- Keeps a clamping screw of a welding torch's holder from touching the steel bracket it passes through. The torch side may carry 100 V.
- Bracket: 5 mm thick, hole 8 mm. Datum: its outer face.
- Behind the bracket lies an insulating plate, then the torch's clamp.
- Screw: M5, with a washer 15 mm across and 1.2 mm thick under its head.
- Clamping force: about 2 kN, which must stay.
- Neighbouring parts leave at least 10 mm round the screw's axis.
- Warm from the torch, with metal dust about.
- Two in each machine: 600 a year.

The bush must insulate and also carry the screw's full force, warm and for years. Soft plastics creep under that and let the screw go loose. Phenolic laminate does not soften, so the bush is turned from laminate rod.

The head is 12 mm across and 3 mm thick. It bears on the bracket round the 8 mm hole, over 63 mm², so 2 kN press with 32 MPa. Its thickness also keeps the washer 3 mm from the steel, which leaves a margin when metal dust settles there.

The shank is 7.8 mm across with a 5.2 mm bore, which leaves a 1.3 mm wall round the screw. It ends 0.3 mm short of the bracket's far side. If it reached through, it would take the force itself and the bracket would stay loose.

Edges have small chamfers, so the shank finds its hole and the laminate does not chip.

The part in CadQuery (millimetres):

```python
"""Insulating bush."""

import cadquery as cq

PLATE_T = 5
BUSH_D = 8
BUSH_HEAD = (12, 3)
BUSH_LEAD = 0.3
BUSH_BORE = 5.2

result = (
    cq.Workplane("XY")
    .circle(BUSH_HEAD[0] / 2)
    .extrude(BUSH_HEAD[1])
    .union(cq.Workplane("XY").circle((BUSH_D - 0.2) / 2).extrude(0.3 - PLATE_T))
    .faces("<Z or >Z")
    .edges()
    .chamfer(BUSH_LEAD)
    .faces(">Z")
    .workplane(origin=(0, 0, 0))
    .hole(BUSH_BORE)
)
```
